Before working on an 800 V inverter, a mechanic opens a small cover and touches both supply bars with 3 mm test probes; this part must let the probes in and keep a 12 mm test finger out. The opening under the cover is 50 x 26 mm with 6 mm corners, narrows by 1.5° a side and is 19 mm deep. Measured down from the cover's seat, the first bar spans 31.5 to 50.5 mm and the second 56.5 to 75.5 mm; both have their near face 12 mm to one side of the opening's long centre line. Nothing may stand above the seat. Each of 150,000 inverters a year takes one.

The guard sits between a hand and live copper, so it has to insulate and must not feed a fire: PBT with 30% glass, in a V0 grade.

It is a shallow cup, 11 mm high, with walls and floor of 2 mm. Its sides follow the opening's 1.5° taper with 0.1 mm of gap for adhesive, so it is bonded all round and needs no screws that could drop onto the bars. Nothing stops it at its depth, so a jig must hold it while the adhesive sets, level within half a degree. The jig must fit over the probe guides, and onto the housing, only one way round, since a guard turned end for end would lead both probes away from the bars. The final test of each inverter must then read the supply voltage through the guard, with the mechanic's kind of probes. The same taper releases it from the mould, and each guide's core pin is drawn by a slide of its own. The rim lies 5 mm below the cover's seat, and the floor 16 mm below it, 15.5 mm above the nearest bar.

Two leaning bores, 24 mm apart, lead each probe to a bar of its own. They narrow from 3.3 to 3.2 mm, so a 12 mm finger cannot enter and a 3 mm probe keeps its lean. They must lean, since the bars lie 12 mm to one side. Through plain upright holes, a probe pushed straight in would pass 10.5 mm clear of both bars, and two probes leaned in to the same depth could rest on the same bar, so the meter could read zero while the bars are live. The guides round the bores are up to 6 mm thick and may sink there, which does no harm.

The first bore leans 25° and sets its probe on the middle of the first bar's 4 mm edge, 31.5 mm below the cover's seat, where it stops. The second leans 16°, passes the first bar 2.2 mm clear and meets the face of the second bar with its tip 61.5 mm below the seat. Play in the bore and half a degree of tilt in the guard make that 57 to 68 mm, still on the bar.

A tip can skate along that face, and the bar ends at 75.5 mm, so the probe's grip has to stop on the guide first. The mechanic therefore needs probes with 3 mm shanks 71 mm long, tip included, within 1 mm, and grips at most 12 mm thick; the second tip then stops about 73 mm below the seat. The shanks must be insulated down to a rounded bare tip, 2 mm thick and 4 mm long. With a slender point, the end of the insulation could rest on the second bar and hold the metal off it, and the meter would read zero on live bars. Before the guard is used, the service instructions must name these probes and have each pushed in until it stops, because one held short touches nothing and the meter reads zero on live bars. If the first probe goes in up to its grip, it has missed its bar. These instructions are still to be written.

The model, in OpenSCAD:

```openscad
// Bonded into the neck under the service cover. Probes reach both DC bars through its holes, to prove them dead; a finger can't.

$fn = 96;

DRAFT = 1.5;
FACE_STOCK = 0.5;
GLUE_LINE = 0.05;
SERVICE_OPENING = [50, 26];
OPENING_RADIUS = 6;
GUARD_ENDS = [-5, -16];
GUARD_WALL = 2;
// Where each probe's axis meets its bar, and its lean in degrees; the bars lie toward -y.
PROBES = [[[-12, -14, -31.5], 25], [[12, -12, -64], 16]];
PROBE_BORE = [3.2, 3.3];  // at the floor and at the rim
GUIDE_WALL = 1.5;
EDGE = 1;
eps = 0.01;

// Half section of a round plug that has its radius at the mouth, narrows toward the floor by draft,
// and is rounded at the floor's edge. It runs past the mouth by over.
module plug_section(radius, mouth, floor, draft, edge, over = 0) {
    steps = 24;
    slope = tan(draft);
    centre = radius - (mouth - floor - edge) * slope - edge / cos(draft);
    arc = [for (k = [0 : steps])
        let (a = -90 + (90 - draft) * k / steps)
        [centre + edge * cos(a), floor + edge + edge * sin(a)]];
    polygon(concat(
        [[0, floor]],
        arc,
        [[radius + over * slope, mouth + over], [0, mouth + over]]
    ));
}

// A drafted oblong that has its size at the mouth.
module pocket(size, radius, mouth, floor, draft, edge, over = 0) {
    hull()
        for (i = [-1, 1], j = [-1, 1])
            translate([i * (size[0] / 2 - radius), j * (size[1] / 2 - radius), 0])
                rotate_extrude()
                    plug_section(radius, mouth, floor, draft, edge, over);
}

// The point of a probe's axis at a level.
function on_axis(probe, level) =
    let (end = probe[0])
    [end[0], end[1] + (level - end[2]) * tan(probe[1]), level];

// Blocks round the bores. Their sides stand upright, with draft, so that they leave the mould.
module guides(mouth, floor) {
    root = floor - GUARD_WALL / 2;
    height = mouth - root;
    radius = PROBE_BORE[1] / 2 + GUIDE_WALL;
    for (probe = PROBES)
        hull()
            for (level = [floor, mouth])
                translate([on_axis(probe, level)[0], on_axis(probe, level)[1], root])
                    cylinder(r1 = radius + height * tan(DRAFT), r2 = radius, h = height);
}

// Each leads one probe to its own bar. They run past both ends, which cut them aslant.
module bores(mouth, floor) {
    over = 1;
    for (probe = PROBES)
        translate(on_axis(probe, floor))
            rotate([-probe[1], 0, 0])
                translate([0, 0, -over])
                    cylinder(d1 = PROBE_BORE[0], d2 = PROBE_BORE[1],
                             h = (mouth - floor) / cos(probe[1]) + 2 * over);
}

module finger_guard() {
    mouth = GUARD_ENDS[0];
    floor = GUARD_ENDS[1];
    growth = (mouth - FACE_STOCK) * tan(DRAFT) - 2 * GLUE_LINE;
    neck = [for (s = SERVICE_OPENING) s + 2 * growth];
    neck_radius = OPENING_RADIUS + growth;
    inside = [for (s = neck) s - 2 * GUARD_WALL];

    difference() {
        union() {
            difference() {
                pocket(neck, neck_radius, mouth, floor, DRAFT, EDGE);
                pocket(inside, neck_radius - GUARD_WALL, mouth, floor + GUARD_WALL, DRAFT, EDGE, over = eps);
            }
            guides(mouth, floor + GUARD_WALL);
        }
        bores(mouth, floor);
    }
}

finger_guard();
```
